Design the body of a laparoscopic port that lies on the skin and leans 15 degrees; 20,000 a year. Datum: sleeve axis, with z = 0 at the seam to the camera unit above; gas comes from -x.

- Sleeve: 10 mm outside, 9 mm inside, its top at z = -14.5.
- Lid: 77.5 mm disc on z = 0, with a 19 mm spigot 3.6 mm deep. A valve 12.8 mm across hangs to z = -11.5.
- Two latch hooks, 6 mm wide, reach z = -3 at y = ±33 and move 2.2 mm inward.
- Gas duct: 10 mm wide, its inner face at x = -40.6, top at z = 11.2, with a groove 6 mm wide and 1.7 mm deep from z = 2.8 down to z = -21.6.
- Stopcock tenon: 6 mm wide, from z = 4.2 to 9.7, enters 2.3 mm past that face. A hose may pull it sideways with 30 N, 26.2 mm outside the face.
- The dome's notch, 10.4 mm wide and 11.4 mm high, with upper corners bevelled 2 mm across and 2.5 mm high, locates here; room inward to x = -36.8.

Gas must reach the sleeve below the valve.

The part is a shallow shell that must seal gas, hold a sleeve and resist a pulled hose. I mould it in polycarbonate, which bonds well to its neighbours. The tool parts at the rim, and one slide forms the duct's seat, mortise and gas inlet.

The sole is a plane at 15 degrees, so the deep side has height for a gas inlet at z = -17.5. From there a 4 mm channel leads to a 19.2 mm chamber round the valve, and a funnel leads into the sleeve. Ribs round chamber and channel give the lid a bonding face.

A collar below the sole gives the sleeve 7.5 mm of bonded length.

An upright key, 10 mm wide and 3.6 mm thick, takes the tenon in a blind mortise with 1.1 mm of floor, and fits the dome's notch. The hose twists it with 30 x 28 = 840 N mm: 840 / (0.26 x 10 x 3.6²) = 25 MPa of shear, leaving out the gas trough in its face. The trough thins the middle 2.8 mm of the key to 2.4 mm, and the key alone then sees about 34 MPa, close to polycarbonate's shear yield of 36 to 40 MPa. So it relies on the duct bonded to its face, which closes the section to a box with walls of 1.5 mm or more: 840 / (2 x 39 x 1.5) = 7 MPa, with 5 MPa in the 2 mm strips of bond beside the groove. Bevels on top help the notch find it.

The part in FreeCAD (millimetres):

```python
"""Base."""

import math

import FreeCAD as App
import Part
from FreeCAD import Vector

DRAFT = 0.6  # degrees, on deep moulded walls
BOND = 0.1  # on the diameter of a bonded seat
BASE_R, BASE_WALL, SOLE_Z, SOLE_SLANT = 40.6, 2.2, -12.4, 15
CUP_D, CHANNEL_W, CHANNEL_END, BASE_RIB = 19.2, 4, -35.2, 1.4  # gas chamber, gas channel and ribs, which the lid is bonded to all round
COLLAR_D, COLLAR_Z, INLET_Z = 13.8, -22, -17.5  # sleeve collar and gas inlet
WELL_D, WELL_Z, FUNNEL_H = 15.6, -11.8, 2  # room for the duckbill, and the funnel from there to the sleeve
SLEEVE_D = 10
SLEEVE_WALL = 0.5
SLEEVE_TOP = -14.5
DUCT_W, DUCT_T, DUCT_TOP = 10, 3.2, 11.2
KEY_T, TROUGH_DEPTH = 3.6, 1.2  # the key behind the duct carries the stopcock; a trough in its face leads the gas down to the inlet
KEY_LEAD = (2, 2.5)  # bevels (across, high) on top of duct and key, which find the dome's notch from 3 degrees off
GROOVE_W = 6
GROOVE_Z = (-21.6, 2.8)
COCK_Z = 7.2
GAS_BORE = 2.8
TENON_W, TENON_Z, TENON_L, TENON_R = 6, (-3, 2.5), 5.5, (1, 2)  # bonded through the duct into the key; lower and upper face from the gas bore, and their corners' radii
HOOK_W = 6
HOOK_Y = 33


def lean(height):
    return abs(height) * math.tan(math.radians(DRAFT))


def above_sole(shape, offset=0):
    """The part of the shape above the slanting sole, or above a plane offset from it."""
    space = Part.makeBox(200, 200, 100, Vector(-100, -100, offset))
    space.Placement = App.Placement(Vector(0, 0, SOLE_Z), App.Rotation(Vector(0, 1, 0), -SOLE_SLANT)) * space.Placement
    return shape.common(space)


def turned(profile):
    """Revolves the outline (radius, height) about the z axis."""
    points = [Vector(-r, 0, h) for r, h in profile]
    outline = Part.makePolygon(points + points[:1])
    return Part.Face(outline).revolve(Vector(0, 0, 0), Vector(0, 0, 1), 360)


def boss(d, root, end):
    """A drafted round of diameter d at its root."""
    return turned([(0, root), (d / 2, root), (d / 2 - lean(end - root), end), (0, end)])


def bore(d, mouth, floor, lead_in=0.3):
    """A drafted hole of diameter d at its floor, with a chamfered mouth."""
    r, step = d / 2 + lean(floor - mouth), math.copysign(lead_in, floor - mouth)
    return turned([(0, mouth), (r + lead_in, mouth), (r, mouth + step), (d / 2, floor), (0, floor)])


def wall(xs, ys, root, end):
    """A rectangle between two x and two y, drawn from its root to its end with draft."""
    sections = []
    for z, inset in ((root, 0), (end, lean(end - root))):
        x0, x1 = xs[0] + inset, xs[1] - inset
        y0, y1 = ys[0] + inset, ys[1] - inset
        sections.append(Part.makePolygon([Vector(x0, y0, z), Vector(x1, y0, z), Vector(x1, y1, z), Vector(x0, y1, z), Vector(x0, y0, z)]))
    return Part.makeLoft(sections, True, True)


def block(xs, ys, zs):
    return Part.makeBox(xs[1] - xs[0], ys[1] - ys[0], zs[1] - zs[0], Vector(xs[0], ys[0], zs[0]))


def both(half):
    return -half, half


def gable(shape):
    """Bevels the top of the duct's key."""
    for side in (-1, 1):
        y = side * DUCT_W / 2
        corner = Part.makePolygon([
            Vector(-BASE_R, y, DUCT_TOP - KEY_LEAD[1]),
            Vector(-BASE_R, y, DUCT_TOP),
            Vector(-BASE_R, y - side * KEY_LEAD[0], DUCT_TOP),
            Vector(-BASE_R, y, DUCT_TOP - KEY_LEAD[1]),
        ])
        shape = shape.cut(Part.Face(corner).extrude(Vector(KEY_T, 0, 0)))
    return shape


def tenon(root, grow=0):
    """The stopcock's tenon from that x on or, grown, its mortise. Its unlike corners let it in one way up only."""
    length = TENON_L + grow
    sections = []
    for x, inset in ((root, 0), (root + length, lean(length))):
        half = (TENON_W + grow) / 2 - inset
        low = COCK_Z + TENON_Z[0] - grow / 2 + inset
        high = COCK_Z + TENON_Z[1] + grow / 2 - inset
        r_low, r_high = [r + grow / 2 - inset for r in TENON_R]
        corners = [
            (half - r_low, low + r_low, r_low, -90),
            (half - r_high, high - r_high, r_high, 0),
            (r_high - half, high - r_high, r_high, 90),
            (r_low - half, low + r_low, r_low, 180),
        ]
        arcs = []
        for y, z, r, start in corners:
            angles = [math.radians(start + turn) for turn in (0, 45, 90)]
            arcs.append(Part.Arc(*[Vector(x, y + r * math.cos(a), z + r * math.sin(a)) for a in angles]))
        edges = []
        for i, arc in enumerate(arcs):
            edges.append(Part.LineSegment(arcs[i - 1].EndPoint, arc.StartPoint).toShape())
            edges.append(arc.toShape())
        sections.append(Part.Wire(edges))
    return Part.makeLoft(sections, True, True)


MORTISE = -BASE_R - DUCT_T  # its mouth, in the duct's face

deep = 2 * SOLE_Z
ribs = [
    turned([(0, 0), (CUP_D / 2 + BASE_RIB, 0), (CUP_D / 2 + BASE_RIB + lean(deep), deep), (0, deep)]),
    wall((-BASE_R, 0), both(CHANNEL_W / 2 + BASE_RIB + lean(deep)), deep, 0),
    wall((-BASE_R, KEY_T - BASE_R + lean(deep)), both(DUCT_W / 2 + lean(deep)), deep, 0),  # root of the key
]
rib_half = (BASE_RIB - 0.3) / 2 + lean(deep)
for angle in (45, 135, 225, 315):
    rib = wall((4, BASE_R), both(rib_half), deep, 0)
    ribs.append(rib.rotated(Vector(0, 0, 0), Vector(0, 0, 1), angle))
for x in both(HOOK_W / 2 + 2):  # hold the lid down beside the hooks
    for y in both(HOOK_Y):
        ribs.append(wall((x - rib_half, x + rib_half), (y - 8, y + 8), deep, 0))
room = boss(2 * (BASE_R - BASE_WALL), 0, deep).cut(ribs)
# gas chamber and channel
chamber = boss(CUP_D, 0, deep).fuse(wall((CHANNEL_END, 0), both(CHANNEL_W / 2), 0, deep)).removeSplitter()
room = above_sole(room.fuse(chamber).removeSplitter(), 2)

# seat of the duct, which stands up as the dome's key
seat = block((-BASE_R, 1.5 - BASE_R), both(DUCT_W / 2), (deep, 0))
side_view = Part.makePolygon([
    Vector(-BASE_R, -DUCT_W / 2, 0),
    Vector(-BASE_R, -DUCT_W / 2, DUCT_TOP),
    Vector(KEY_T - BASE_R - lean(DUCT_TOP), -DUCT_W / 2, DUCT_TOP),
    Vector(KEY_T - BASE_R, -DUCT_W / 2, 0),
    Vector(-BASE_R, -DUCT_W / 2, 0),
])
key = gable(Part.Face(side_view).extrude(Vector(0, DUCT_W, 0)))
tongue = block((-BASE_R - 0.5, -BASE_R), both(GROOVE_W / 2 - 0.1), (GROOVE_Z[0] + 0.1, GROOVE_Z[1] - 0.1))
pad = above_sole(seat.fuse([key, tongue]).removeSplitter())

base = above_sole(boss(2 * BASE_R, 0, deep)).Solids[0]
sole = min([f for f in base.Faces if isinstance(f.Surface, Part.Plane)], key=lambda f: f.CenterOfMass.z)
base = base.makeFillet(0.6, sole.Edges)
base = base.fuse(pad).removeSplitter()
well, neck = WELL_D / 2 + 2, SLEEVE_TOP - FUNNEL_H
collar = turned([(0, SOLE_Z / 2), (well + lean(SOLE_Z), SOLE_Z / 2), (well, WELL_Z - 1), (COLLAR_D / 2, neck), (COLLAR_D / 2 - 0.4, COLLAR_Z + 0.6), (COLLAR_D / 2 - 1, COLLAR_Z), (0, COLLAR_Z)])
base = base.fuse(collar).removeSplitter()
base = base.cut(room).removeSplitter()
base = base.cut(bore(SLEEVE_D + BOND, COLLAR_Z, SLEEVE_TOP))
throat = SLEEVE_D / 2 - SLEEVE_WALL
base = base.cut(turned([(0, 0), (WELL_D / 2 + lean(WELL_Z), 0), (WELL_D / 2, WELL_Z), (throat, WELL_Z - FUNNEL_H), (throat, SLEEVE_TOP), (0, SLEEVE_TOP)]))
base = base.cut(Part.makeCylinder((GAS_BORE + 0.4) / 2, CHANNEL_END + BASE_R + 2, Vector(-BASE_R - 1, 0, INLET_Z), Vector(1, 0, 0)))
base = base.cut(tenon(MORTISE, BOND))  # blind
base = base.cut(block((-BASE_R - 1, TROUGH_DEPTH - BASE_R), both(GAS_BORE / 2), (INLET_Z, COCK_Z)))

result = base.removeSplitter()
Part.show(result)
```
